A hydraulic cylinder swings a saw bar by pulling on a 12 mm thick steel arm. Its eye, 24 mm wide and 36 mm across, turns on a hardened sleeve of 20 mm outside, 12.5 mm bore and 25 mm length. The arm's end is rounded at 20 mm radius about the sleeve's axis. The sleeve's middle lies 29 mm above the arm's top face, and an M12 × 40 screw with a 3 mm washer comes down through it from above. Design what carries the sleeve on the arm. The pull is up to 5.7 kN, reversing at every cut, amid chips and chain oil; 100 a year.

The sleeve's lower end is 16.5 mm above the arm, so the post is a short round of that height, turned from S355 and welded to the arm.

Its outside is 30 mm. That is wider than the sleeve, so the post's top also keeps the eye from sliding down, with the washer doing the same above.

An M12 thread runs right through. After washer and sleeve, 12 mm of the screw is left to engage, one full diameter, and it can't bottom. Tightening it clamps the sleeve hard on the post, so the sleeve stands still and only the eye turns.

The pull acts 29 mm above the arm and bends the foot: 5.7 kN × 29 mm = 165 Nm. On a 30 mm round with a 12 mm hole, 2,580 mm³, that is 64 MPa. The post's metal bears that, but a weld at a square foot is too weak for a load that reverses at every cut. The arm's end leaves 5 mm round the post, so a fillet there has a throat of 3.5 mm: 2,470 mm³ and 67 MPa, a range of 134 MPa. A fillet's root stands a range of 36 MPa for two million cycles, so that one may crack after some 40,000 cuts at full pull.

The foot therefore has a bevel of 6 mm at 45°. The weld fills it and slopes from 5 mm out on the arm to 11 mm up the post, which gives a throat of 10 mm. Laid round the 18 mm foot, that is a ring from 18 to 38 mm: 5,120 mm³ and 32 MPa, a range of 65 MPa. The post at the weld's upper edge, 18 mm below the pull, has a range of 79 MPa, and a weld's edge there stands 71 MPa for two million cycles. So the weld's root still sets the post's life: some 340,000 cuts at full pull.

The bevel leaves 3 mm of metal round the thread at the foot, and the weld's heat draws that in. An M12 tap is therefore run down the thread again after welding.

CAD program (FreeCAD, mm):

```python
"""Arm post."""

import FreeCAD as App
import Part
from FreeCAD import Vector

LEAD = 0.4  # lead-in of shafts and bores
CHAIN_Z = 84
BAR_T = 6
SHIM_T = 4
ARM_T = 12
ARM_Z = CHAIN_Z + BAR_T / 2 + SHIM_T
ARM_TOP = ARM_Z + ARM_T
FEED_Z = 132
SLEEVE_L = 25


POST_D, POST_H = 30, FEED_Z - SLEEVE_L / 2 - ARM_TOP
POST_BEVEL = 6  # at 45 degrees round the foot, filled by its weld
BORE_D = 12

post_r, bore_r = POST_D / 2, BORE_D / 2

# (radius, z) up the bore and back down the outside
inside = [
    (bore_r + LEAD, 0),
    (bore_r, LEAD),
    (bore_r, POST_H - LEAD),
    (bore_r + LEAD, POST_H),
]
outside = [
    (post_r - LEAD, POST_H),
    (post_r, POST_H - LEAD),
    (post_r, POST_BEVEL),
    (post_r - POST_BEVEL, 0),
]

points = [Vector(r, 0, z) for r, z in inside + outside]
section = Part.Face(Part.makePolygon(points + points[:1]))

result = section.revolve(Vector(0, 0, 0), Vector(0, 0, 1), 360)
Part.show(result)
```
